Joins an oil cylinder in front to an air cylinder behind; a 16 mm plunger passes through. Positions run rearward from the front face.

- Oil barrel: 78 mm shoulder on the face, 62.92 mm spigot 33.7 long.
- A steel seal plug, 58 mm across, presses rearward at 36 with 41 kN, 69 kN in a fault.
- Eight M8 bolts at radius 45.5 enter 15 mm, tightened to 12.5 kN each.
- Plunger: its tip rests at 39.5, where oil from a side cup must reach it. Air and oil stay apart.
- Cup fitting: G1/8 at 41, seated 51.5 from the axis.
- Air barrel: 100 mm bore, front end at 50. The piston may land at 57.
- Four M8 tie rods on an 84 mm square enter 16 mm from 50.
- Air fitting: G3/8 at 38, seated 57 from the axis, a quarter turn from the cup, feeding the air barrel.
- Air to 10 bar. 3,000 yearly.

The tie rods stand outside the air barrel, so the cover needs four lugs. Bar to hold them would be 137 mm across for a 108 mm body. At 3,000 a year I forge the blank in 6061 and age it to T6. The body has 2° draft and the lugs 3°, with 4 mm blends at their roots.

Both bores and all their grooves are cut from one side, so barrel and plunger share an axis. Between the bore's floor and the rear face stand 21 mm of metal to take the plug's load. Bolt threads are 17.5 mm deep for the 15 mm of bolt.

A 20 mm gallery round the plunger, 5.2 mm wide, meets a 5 mm hole from the cup. Two O-rings behind it separate oil from air. The air port meets a 10 mm drilling at radius 40 from the rear face. A 7 mm spigot with an O-ring centres the air barrel.

CAD program (FreeCAD, mm):

```python
"""Middle cover."""

import FreeCAD as App
import Part
from FreeCAD import Vector
from math import cos, hypot, radians, sin, tan


class Thread:
    def __init__(self, d, pitch, core):
        self.d, self.pitch, self.core = d, pitch, core


M8 = Thread(8, 1.25, 6.8)
G18, G14 = Thread(9.73, 0.907, 8.8), Thread(13.16, 1.337, 11.8)  # ISO 228 G1/8, G1/4
G38, G12 = Thread(16.66, 1.337, 15.25), Thread(20.96, 1.814, 19)  # ISO 228 G3/8, G1/2
PORT = {G18: 8.5, G14: 12.5, G38: 12.5, G12: 14.5}  # tapped depth of its port, ISO 1179-1
FIT = 0.04  # comes off each side of the spigot in the air barrel
EDGE, LEAD = 0.5, 1  # broken edges; lead-ins for O-rings
O_WIDE = 3.15
O_DEEP = 2
AIR_BORE, OIL_BORE, PLUNGER_D = 100, 50, 16
PITCH = 84
BOLT_R, BOLT_N, BOLT_START = 45.5, 8, 22.5
REGISTER_D = 63
COVER_D, COVER_L, LUG_D, LUG_L, LUG_EDGE, LUG_BLEND = 108, 50, 18, 22, 1.5, 4
DRAFT, LUG_DRAFT = 2, 3  # forging draft
COVER_SPIGOT, COVER_GROOVE, COVER_FLOOR, FLOOR_BLEND, BOLT_TAP = 7, 52, 36, 2, 17.5
REGISTER_GROOVE = 5  # its O-ring sees only the cup's head of oil
GALLERY_D, GALLERY_W, REFILL_D = 20, 5.2, 5
PLUNGER_GROOVES, PLUNGER_GROOVE_D = (46, 51.5), 20.2
OIL_PORT, AIR_PORT, PORT_FACE = 41, 38, 51.5
PAD_W, PAD_L, PAD_TOP, PAD_FACE = 30, 27, 58.5, 57
OIL_SPOT_D, AIR_SPOT_D = 15, 23
AIR_WAY_D, AIR_WAY_R, AIR_WAY_DEEP = 10, 40, 20
CORNERS = [(i * PITCH / 2, j * PITCH / 2) for i, j in ((1, 1), (-1, 1), (-1, -1), (1, -1))]
BOLTS = [(BOLT_R * cos(a), BOLT_R * sin(a)) for a in (radians(BOLT_START + k * 360 / BOLT_N) for k in range(BOLT_N))]


def placed(shape, point, out=Vector(0, 0, 1)):
    """The shape with its origin at the point and its z axis along out."""
    place = App.Placement(Vector(*point), App.Rotation(Vector(0, 0, 1), out))
    return shape.transformed(place.toMatrix())


def cylinder(d, z0, z1):
    return Part.makeCylinder(d / 2, z1 - z0, Vector(0, 0, z0))


def groove(d0, d1, z, wide=O_WIDE):
    return cylinder(d1, z, z + wide).cut(cylinder(d0, z, z + wide))


def rims(shape, d, z):
    """The round edges about the axis at this diameter and z."""
    return [e for e in shape.Edges if isinstance(e.Curve, Part.Circle)
            and abs(e.Curve.Radius - d / 2) < 0.001 and (e.Curve.Center - Vector(0, 0, z)).Length < 0.001]


def drill_point(d):
    return d / 2 / tan(radians(59))


def core_depth(thread, deep):
    return round(deep + 1.5 * thread.pitch + 0.15, 1)


def drilled(d, deep):
    point = drill_point(d)
    return cylinder(d, -deep, 0).fuse(Part.makeCone(0, d / 2, point, Vector(0, 0, -deep - point)))


def tapped(thread, deep=None):
    deep = deep or PORT[thread]
    return drilled(thread.core, core_depth(thread, deep)).fuse(cylinder(thread.d, -deep, 0))


def slot(r, z):
    """Outline of a lug that points along x."""
    x1 = hypot(*CORNERS[0])
    x0 = x1 - LUG_D
    return Part.Wire([
        Part.LineSegment(Vector(x0, -r, z), Vector(x1, -r, z)).toShape(),
        Part.Arc(Vector(x1, -r, z), Vector(x1 + r, 0, z), Vector(x1, r, z)).toShape(),
        Part.LineSegment(Vector(x1, r, z), Vector(x0, r, z)).toShape(),
        Part.Arc(Vector(x0, r, z), Vector(x0 - r, 0, z), Vector(x0, -r, z)).toShape(),
    ])


def pad_outline(inset, z):
    x, y0, y1 = PAD_W / 2 - inset, inset, PAD_TOP - inset
    return Part.makePolygon([Vector(-x, y0, z), Vector(x, y0, z), Vector(x, y1, z), Vector(-x, y1, z),
                             Vector(-x, y0, z)])


def skin_radius(z):
    return COVER_D / 2 - (COVER_L - z) * tan(radians(DRAFT))


def cover_body():
    """The skin of the middle cover that stays as forged."""
    body = Part.makeCone(skin_radius(0), COVER_D / 2, COVER_L)

    low = COVER_L - LUG_L
    lug = Part.makeLoft([slot(LUG_D / 2 - LUG_L * tan(radians(LUG_DRAFT)), low), slot(LUG_D / 2, COVER_L)], True, True)
    lug = lug.makeFillet(LUG_EDGE, [e for e in lug.Edges if e.CenterOfMass.z < low + 0.01])
    lugs = [lug.rotated(Vector(0, 0, 0), Vector(0, 0, 1), a) for a in (45, 135, 225, 315)]

    low = COVER_L - PAD_L
    pad = Part.makeLoft([pad_outline(PAD_L * tan(radians(DRAFT)), low), pad_outline(0, COVER_L)],
                        True, True)  # for the air port
    pad = pad.makeFillet(AIR_SPOT_D / 2, [e for e in pad.Edges
                                         if e.CenterOfMass.z < low + 0.01 and abs(e.CenterOfMass.x) > 1])

    body = body.multiFuse(lugs + [pad]).removeSplitter()
    # where the lugs and the pad meet the round skin, without its rims and its seam at y = 0
    roots = [e for e in body.Edges
             if 1 < e.CenterOfMass.z < COVER_L - 1 and abs(e.CenterOfMass.y) > 1
             and all(abs(hypot(v.X, v.Y) - skin_radius(v.Z)) < 0.001 for v in e.Vertexes)]
    return body.makeFillet(LUG_BLEND, roots)


end = COVER_L + COVER_SPIGOT
cover = cover_body().fuse(cylinder(AIR_BORE - 2 * FIT, COVER_L, end)).removeSplitter()
cover = cover.cut(cylinder(PLUNGER_D, 0, end))
cover = cover.cut(cylinder(REGISTER_D, 0, COVER_FLOOR))
cover = cover.makeFillet(FLOOR_BLEND, rims(cover, REGISTER_D, COVER_FLOOR))
cover = cover.makeChamfer(LEAD, rims(cover, REGISTER_D, 0))
cover = cover.makeChamfer(EDGE, rims(cover, AIR_BORE - 2 * FIT, end))

cuts = [
    groove(AIR_BORE - 2 * O_DEEP, AIR_BORE, COVER_GROOVE),
    groove(OIL_BORE, REGISTER_D + 2 * O_DEEP, REGISTER_GROOVE),
    cylinder(GALLERY_D, OIL_PORT - GALLERY_W / 2, OIL_PORT + GALLERY_W / 2),
]
for z in PLUNGER_GROOVES:
    cuts.append(cylinder(PLUNGER_GROOVE_D, z, z + O_WIDE))
for x, y in BOLTS:
    cuts.append(placed(tapped(M8, BOLT_TAP), (x, y, 0), Vector(0, 0, -1)))
for x, y in CORNERS:
    cuts.append(placed(cylinder(M8.d, COVER_L - LUG_L - LUG_BLEND, COVER_L), (x, y, 0)))
for tool in (cylinder(OIL_SPOT_D, 0, 5), tapped(G18), cylinder(REFILL_D, -PORT_FACE, 0)):
    cuts.append(placed(tool, (-PORT_FACE, 0, OIL_PORT), Vector(-1, 0, 0)))
for tool in (cylinder(AIR_SPOT_D, 0, 5), tapped(G38)):
    cuts.append(placed(tool, (0, PAD_FACE, AIR_PORT), Vector(0, 1, 0)))
cuts.append(placed(drilled(AIR_WAY_D, AIR_WAY_DEEP), (0, AIR_WAY_R, end)))
for tool in cuts:
    cover = cover.cut(tool)

result = cover.removeSplitter()
Part.show(result)
```
